One side of a carriage that slides along a beam on air pads. Datum: carriage centre, granite at h 0; this side is at +y.

- Beam: side at y 98, top at h 110
- Two air pads on M16 x 1 studs at x ±95, h 70, pressed by up to 580 N together; 18 mm between beam and cheek
- Floor at h 30: M6 screws at x ±43 and ±129, y 126; dowels at x ±15
- Top plate at h 125: M6 screws at x ±57, ±95 and ±133, y 68
- Buttons with 1.2 mm heads at x ±138, y 90, 0.3 mm over the beam
- On the outer face: cable arms on M5 screws from inside, at x 31 and 55 (h 70, 96) and x -62 (h 66, 80); crash blocks on M5 at x ±139, h 72 and 84; a terminal on M3 at x -137, h 101 and 115
- Outer face at y 136, 304 mm long
- 40 a year

The pads push outward at h 70, between floor and top plate. A wall held only at its foot would lean on that one joint, so the cheek has a ledge over the beam that the top plate bolts to. Floor, cheeks and plate then form a closed ring.

The wall fills y 116 to 136. Its 20 mm give the M16 x 1 studs a full-length thread, hold M6 threads in the lower edge, and let the arms' screw heads sink 8 mm into the inner face, clear of the pads.

The ledge reaches in to y 55 and is 13.5 mm thick. Its underside is at h 111.5: 110 for the beam, 0.3 of gap and 1.2 for the button heads.

One dowel hole fits closely and the other is free, so the pair sets the position without binding. The piece is milled from aluminium plate, inner face and ledge first, and left bare: the carriage carries a 200 V motor, and its earth reaches this side through the joints with floor and top plate, which anodising would insulate.

CAD program (build123d, mm):

```python
"""Rear cheek."""

from build123d import *

X_STROKE = 550
OVERRUN = 3  # from each end of a stroke to its buffers; the limit signals lie in it
PITCH = {3: 0.5, 4: 0.7, 5: 0.8, 6: 1, 8: 1.25, 10: 1.5, 16: 2}
CLEAR = {3: 3.4, 4: 4.5, 5: 5.5, 6: 6.6, 8: 9, 10: 11}
COUNTERBORE = {3: 6.5, 4: 8, 5: 9.5, 6: 11, 8: 14.5, 10: 19}
DOWEL_L = 16
DOWEL_SLIP = 5.02
DOWEL_FREE = 5.2
X_BUFFER_L = 28
X_BUFFER_H = 78
KEEPER_T = 1.2
KEEPER_GAP = 0.3
KEEPER_HOLE = 7
BEAM_H1 = 110
END = 496
ARM_E = -6
ARM_WEB = 12
PLATE_T = 12
CARRIAGE_HALF, FLOOR_H, CHEEK_Y0, CHEEK_Y1, LEDGE_Y, LEDGE_H = 152, 30, 116, 136, 55, BEAM_H1 + KEEPER_GAP + KEEPER_T
KEEPER_XS, KEEPER_Y = (-138, 138), 90  # over and under the beam's walls
PLATE_H0 = 125
SIDE_PADS = [(-95, 70), (95, 70)]
CHEEK_SCREWS, CHEEK_DOWELS, CHEEK_MID = (-129, -43, 43, 129), (-15, 15), 126
TOP_SCREWS = (-133, -95, -57, 57, 95, 133)
TOP_SCREW_Y = 68
STRIKER_U = END + ARM_E - ARM_WEB / 2 - PLATE_T - X_BUFFER_L - X_STROKE / 2 - OVERRUN
STRIKER_SCREWS = [(-27, -6), (-27, 6)]
GUARD_ARM_U = 43
PANEL_ARM_U = -62
GUARD_ARM_SCREWS, PANEL_ARM_SCREWS = [(x, h) for x in (-12, 12) for h in (70, 96)], [(0, 66), (0, 80)]
MODULE_TERMINAL = (-137, 108)
TERMINAL_SCREWS = [(0, -7), (0, 7)]
SUNK = (Align.CENTER, Align.CENTER, Align.MAX)
CUT = Mode.SUBTRACT


def on(face, level, points):
    """Places on a face such as "+Z", with z pointing out of it; points give the other two coordinates."""
    k, way = "XYZ".index(face[1]), [0, 0, 0]
    way[k] = 1 if face[0] == "+" else -1
    return [Plane((*p[:k], level, *p[k:]), (0, 1, 0) if k == 0 else (1, 0, 0), way).location for p in points]


def shifted(points, dx=0, dy=0):
    return [(x + dx, y + dy) for x, y in points]


def outline(corners):
    """A sketch through corners (x, y), or (x, y, radius) where they are rounded."""
    with BuildSketch() as sketch:
        Polygon(*(c[:2] for c in corners), align=None)
        for x, y, radius in (c for c in corners if len(c) == 3):
            fillet(sketch.vertices().sort_by_distance((x, y, 0))[0], radius)
    return sketch.sketch


def drilled(places, d, depth):
    with Locations(*places):
        Cylinder(d / 2, depth, align=SUNK, mode=CUT)


def tapped(places, m, depth, pitch=None):
    """A blind thread, with its core hole three pitches deeper. A thread that goes through is drilled at its size."""
    pitch = pitch or PITCH[m]
    drilled(places, m, depth)
    drilled(places, m - pitch, depth + 3 * pitch)


def reamed(places, d, depth):
    drilled(places, d, depth)
    drilled(places, round(d - 0.2, 1), depth + 0.4)


def dowel_seats(places):
    """The first hole places a piece, the second clocks it."""
    reamed(places[:1], DOWEL_SLIP, DOWEL_L / 2 + 1)
    drilled(places[1:], DOWEL_FREE, DOWEL_L / 2 + 1)


def counterbored(places, m, depth, sink):
    drilled(places, CLEAR[m], depth)
    drilled(places, COUNTERBORE[m], sink)


ARM_BOLTS = shifted(GUARD_ARM_SCREWS, GUARD_ARM_U) + shifted(PANEL_ARM_SCREWS, PANEL_ARM_U)
terminal = MODULE_TERMINAL

thick = CHEEK_Y1 - CHEEK_Y0
with BuildPart() as wall:
    with BuildSketch(Plane.YZ):
        add(outline([(CHEEK_Y0, FLOOR_H), (CHEEK_Y1, FLOOR_H), (CHEEK_Y1, PLATE_H0), (LEDGE_Y, PLATE_H0), (LEDGE_Y, LEDGE_H), (CHEEK_Y0, LEDGE_H)]))
    extrude(amount=CARRIAGE_HALF, both=True)
    drilled(on("+Z", PLATE_H0, [(x, TOP_SCREW_Y) for x in TOP_SCREWS]), 6, PLATE_H0 - LEDGE_H)
    tapped(on("-Z", FLOOR_H, [(x, CHEEK_MID) for x in CHEEK_SCREWS]), 6, 14)
    drilled(on("+Z", PLATE_H0, [(x, KEEPER_Y) for x in KEEPER_XS]), KEEPER_HOLE, PLATE_H0 - LEDGE_H)
    tapped(on("+Z", PLATE_H0, [(140, CHEEK_MID)]), 6, 10)  # for the transport lock
    tapped(on("+Y", CHEEK_Y1, [(-67, 42), (67, 42)]), 5, 8)
    dowel_seats(on("-Z", FLOOR_H, [(x, CHEEK_MID) for x in CHEEK_DOWELS]))
    drilled(on("+Y", CHEEK_Y1, SIDE_PADS), 16, thick)
    counterbored(on("-Y", CHEEK_Y0, ARM_BOLTS), 5, thick, 8)
    tapped(on("+Y", CHEEK_Y1, [(s * (STRIKER_U + x), X_BUFFER_H + z) for x, z in STRIKER_SCREWS for s in (-1, 1)]), 5, 10)
    tapped(on("+Y", CHEEK_Y1, shifted(TERMINAL_SCREWS, *terminal)), 3, 7)

result = wall.part
```
